Ten of these rolling bodies share the torque of a one-way clutch by jamming between a hardened 10 mm shaft and concave steel ramps of 6.5 mm radius. At the jamming point the gap, measured from the shaft's surface, is 1.5 mm, and the wedge closes at 7°. Each body is then squeezed with 1.73 kN, and the contact pressure may not pass 4,000 MPa. The pocket it lies in is 9.0 mm long. When the clutch runs free, the body spins and slips in grease at up to 8,000 rpm of the shaft. All ten in a clutch must grip together. The yearly need is 5 million.

Line contact at 1.73 kN needs a through-hardened bearing steel, so the roller is 100Cr6, cropped from wire, hardened, ground and polished.

The gap fixes the diameter at 1.5 mm. A length of 8.8 mm leaves 0.2 mm of end play in the pocket. A sharp-ended cylinder would carry a pressure peak at each edge. So the last 1 mm before each 0.2 mm corner falls away in an arc by 0.004 mm. The parallel part is 6.4 mm long. If it carried everything, the pressure on the shaft would be 3,870 MPa; spread over 8.4 mm it would be 3,380 MPa. The real value lies between, at an estimated 3,700 MPa at most, under the limit.

In a 7° wedge, a diameter error of 0.002 mm shifts the gripping point by 0.002 / sin 7° = 0.016 mm. Sorting in 0.002 mm steps therefore keeps the rollers' part in uneven gripping small; the ramps' scatter adds up to 0.08 mm either way. The ends are flat, to run against the pocket's ends.

The model, in OpenSCAD:

```openscad
// Roller.

$fn = 96;

roller_d = 1.5;
roller_l = 8.8;
roller_corner = 0.2;
relief = 0.004;  // the ends fall away in an arc, so that their edges carry no peak
relief_l = 1;

radius = roller_d / 2;
end = roller_l / 2;

relief_start = [radius, end - roller_corner - relief_l];
corner_start = [radius - relief, end - roller_corner];
corner_end = [radius - relief - roller_corner, end];

function heading(p, q) = atan2(q.y - p.y, q.x - p.x);

// Points after p on the arc to q that leaves p in the direction dir
function tangent_arc(p, q, dir, steps) =
    let (half_turn = heading(p, q) - dir)
    [for (i = [1:steps])
        let (a = half_turn * i / steps)
        p + norm(q - p) * sin(a) / sin(half_turn) * [cos(dir + a), sin(dir + a)]];

// The relief leaves the straight flank upright, the corner leaves the relief
corner_dir = 2 * heading(relief_start, corner_start) - 90;

upper = concat(
    [relief_start],
    tangent_arc(relief_start, corner_start, 90, 8),
    tangent_arc(corner_start, corner_end, corner_dir, 24),
    [[0, end]]
);
lower = [for (i = [len(upper) - 1:-1:0]) [upper[i].x, -upper[i].y]];

module roller() {
    rotate_extrude()
        polygon(concat(upper, lower));
}

roller();
```
